The last joint of a robot's wrist has a small motor behind and a strain wave gear in front, both in one bore. This piece joins them and keeps the gear's grease from leaking. Depths are forward from the seat in the bore.

- Wrist: bore Ø55, seat at 0, six M3 threads on Ø49 that clamp the whole stack.
- Motor, with its face at 0: Ø38, pilot Ø18 × 2, four M3 threads, 7 deep, on Ø27; the shaft reaches 11, and has a seal in the motor.
- Gear ring: Ø55 outside, Ø36.6 inside, lying on this piece's front. The gear's wave generator starts 1.5 ahead of the ring's rear face and needs 5 mm of shaft.
- Load: the gear's 18 N m peak passes through to the seat.
- Grease in front, dry behind. 1,000 a year.

The shaft's length decides the thickness: 11 − 1.5 − 5 leaves 4.5 mm at most, so the plate is 4 mm. It is a plain disc turned from 6061, with a Ø18 hole for the motor's pilot and an outside 0.04 mm under the bore, so it centres the motor and slides in.

The motor's four M3 screws are countersunk. Flush heads keep clear of the wave generator, and an M3 × 10 has 6 mm of thread. The six clamping screws pass through on Ø49. The gear's peak puts 18 / 0.0245 = 735 N on that circle, shared by six clamped joints.

Each face has a groove for a 1.5 mm O-ring. The front one lies between the ring's opening and the clamping screws, the rear one between the motor's screws and its rim. They are on different diameters, so at least 2 mm of metal remains under each, even where the motor's screw heads overlap the rear one.

CAD program (CadQuery, mm):

```python
"""J6 motor plate. Joins the J6 motor to its reducer. The seat in the bore is at z = 36, and +Z is forward."""

import cadquery as cq

CLEAR = {2.5: 2.7, 3: 3.4, 4: 4.5, 5: 5.5, 6: 6.6, 8: 9, 10: 12}
SUNK = 2.24  # a countersunk head's diameter, in thread diameters
LEAD_IN = 0.5
SLIP = 0.04  # comes off a spigot that slides into its bore


class J6:
    seat, plate, body = 36, 4, 55
    pcd, screws = 49, 6
    motor_pcd, pilot = 27, 18
    front_ring, rear_ring = (39, 1.5), (32.5, 1.5)


def o_ring_groove(size):
    """Inner and outer diameter and depth of the groove for an O-ring that seals a face."""
    inside, cord = size
    return inside - 0.2, inside - 0.2 + 2 * round(1.4 * cord, 1), 0.8 * cord


r = (J6.body - SLIP) / 2
plate = (
    cq.Workplane("XY", origin=(0, 0, J6.seat))
    .circle(r)
    .extrude(J6.plate)
    .faces("<Z")
    .edges()
    .chamfer(LEAD_IN)
    .faces(">Z")
    .workplane()
    .hole(J6.pilot)
)

plate = plate.faces(">Z").workplane().polarArray(J6.pcd / 2, 30, 360, J6.screws).hole(CLEAR[3])
plate = plate.faces(">Z").workplane().polarArray(J6.motor_pcd / 2, 45, 360, 4).cskHole(CLEAR[3], SUNK * 3, 90)

for face, size in ((">Z", J6.front_ring), ("<Z", J6.rear_ring)):
    inner, outer, depth = o_ring_groove(size)
    plate = plate.faces(face).workplane().circle(outer / 2).circle(inner / 2).cutBlind(-depth)

result = plate
```
